- Insulating hood over the three live joints between a relay and its contactor blades; 690 V.
- Datum: front face of the base plate for depth, its lower edge for height, the middle blade for x.
- Base plate: 78 x 31.1 mm, 1.6 mm thick. Barbs 0.5 mm high, each on the floor of an edge notch 6.2 mm wide and 1.3 mm deep, catching 0.8 mm behind its face, at x ±32 on top and x -20 and 13.4 below. A lip 2.8 mm deep stands along its lower edge, across x ±28, at height 1.35 to 2.35.
- Blades: 13 x 2.5 mm at x 0 and ±28.5, undersides at 26.8. Tips at depth 32.3; 12.5 mm must stay free.
- The outer blades first run flat on the base, 2.5 mm thick, across x ±30.
- Riveted joints reach depth 12.1 and fill x -18.9 to -10.3, 1.4 to 10.0 and 19.2 to 27.8.
- Braces on the relay pass above, at height 31.3.
- It goes on last, straight over the blades. Yearly need: 100,000.

Blade tips at 32.3 mm, less 12.5 mm free, leave a hood 19.8 mm deep. It is a box with 1.2 mm walls, open toward the base, so it draws straight off its core and slides on over the finished joints. Only the eyes in its ears lie across the draw: the mould needs slides for them, above and below.

The blades leave through slots of 13.4 x 2.9 mm, 0.2 mm clear all round.

Neighbouring rivet heads come within 9.2 mm of each other. A full-height barrier, 1.2 mm thick at its root, stands between the joints at x -9.5 and 18.4, 0.3 mm clear of the nearest heads. Between the blades the end face has channels 4 mm deep, which add 8 mm to the surface path straight across them, but only 5.8 mm to the shorter one round by the top face: 20.9 mm from slot to slot.

Two more ribs, at x ±30, end 0.05 mm from the outer blades and back them against the base.

Four ears with eyes snap over the base's barbs. They and the thin wall must stretch for that, so the plastic is unfilled PA6 V0.

The part in build123d (millimetres):

```python
"""Shroud, in the relay's coordinates: depth runs along +y from the base's face at y 30.2, height along +z from its lower edge at z 40.2."""

from build123d import *

DRAFT = 0.5
CUT = Mode.SUBTRACT
BLADE_PITCH = 28.5
BLADE_W = 13
BLADE_T = 2.5
BLADES_X = (-BLADE_PITCH, 0, BLADE_PITCH)
BLADE_Z = 67
RUN_Y = 30.2
SHROUD_HALF, SHROUD_Y, SHROUD_Z, SHROUD_WALL = 39, (28.6, 50), (40.2, 71.3), 1.2
CLIPS = [((-32, 32), SHROUD_Z[1], 1), ((-20, 13.4), SHROUD_Z[0], -1)]  # pairs of catches: xs, z, way out
EYE_HALF = 1.9
EYE_Y = (29.35, 30.5)


def about(middle, half):
    return middle - half, middle + half


def pull(profile, plane, way, taper, mode):
    """Extrudes a profile from a plane along the vector way, narrowing by taper."""
    body = Solid.extrude(plane * profile.face(), way)
    if taper:
        body = body.draft(body.faces().filter_by(plane, reverse=True), Plane(plane.origin, z_dir=way), taper)
    add(body, mode=mode)


def draw(profile, ys, mode=Mode.ADD):
    """Extrudes an (x, z) profile from ys[0] to ys[1]; what is deeper than 3 mm gets the draft."""
    depth = ys[1] - ys[0]
    pull(profile, Plane.XZ.offset(-ys[0]), (0, depth, 0), DRAFT if abs(depth) > 3.01 else 0, mode)


def outline(points):
    return Face(Wire.make_polygon(points))


def prism(points, ys, mode=Mode.ADD):
    draw(outline(points), ys, mode)


def corners(us, vs):
    return [(us[0], vs[0]), (us[1], vs[0]), (us[1], vs[1]), (us[0], vs[1])]


def block(xs, ys, zs, mode=Mode.ADD):
    prism(corners(sorted(xs), zs), ys, mode)


def row(xs):
    """Repeats features along x."""
    return Locations(*[(x, 0, 0) for x in xs])


def pair(xs, ys, zs, mode=Mode.ADD):
    """A block and its mirror image."""
    with row((0, -sum(xs))):
        block(xs, ys, zs, mode)


def across(points, xs, mode=Mode.ADD):
    """Extrudes a (y, z) outline along x."""
    pull(outline(points), Plane.YZ.offset(xs[0]), (xs[1] - xs[0], 0, 0), 0, mode)


def shroud_body(inset):
    end, low = SHROUD_Y[1] - inset, SHROUD_Z[0] + inset
    with BuildPart() as body:
        block(about(0, SHROUD_HALF - inset), (RUN_Y, end), (low, SHROUD_Z[1] - inset))
        across([(34, low), (SHROUD_Y[1], low + 4.5), (SHROUD_Y[1], low)], about(0, 40), CUT)
        pair(about(BLADE_PITCH / 2, 4 + inset), (end, end - 4), (30, 80), CUT)
    return body.part


low = SHROUD_Z[0]
with BuildPart() as shroud:
    add(shroud_body(0))
    with BuildPart(mode=CUT):
        add(shroud_body(SHROUD_WALL))
        with row((-9.5, 18.4)):  # barriers between the blades, clear of the rivets
            block(about(0, 0.6), (SHROUD_Y[1], RUN_Y), (30, 80), CUT)
        pair(about(BLADE_PITCH + 1.5, 0.6), (SHROUD_Y[1], RUN_Y + BLADE_T + 0.05), (30, 63), CUT)
    block(about(0, 20), (RUN_Y, RUN_Y + 3), (low + SHROUD_WALL, low + 2.5), CUT)  # for the lip of the base
    with row(BLADES_X):
        block(about(0, BLADE_W / 2 + 0.2), (SHROUD_Y[1], 48), (BLADE_Z - 0.2, BLADE_Z + BLADE_T + 0.2), CUT)
    for xs, edge, out in CLIPS:  # eyes for the barbs of the base
        middle = edge - out * SHROUD_WALL / 2
        with row(xs):
            block(about(0, 3), (RUN_Y, SHROUD_Y[0]), about(middle, SHROUD_WALL / 2))
            block(about(0, EYE_HALF), EYE_Y, about(middle, SHROUD_WALL / 2 + 0.1), CUT)

result = shroud.part
```
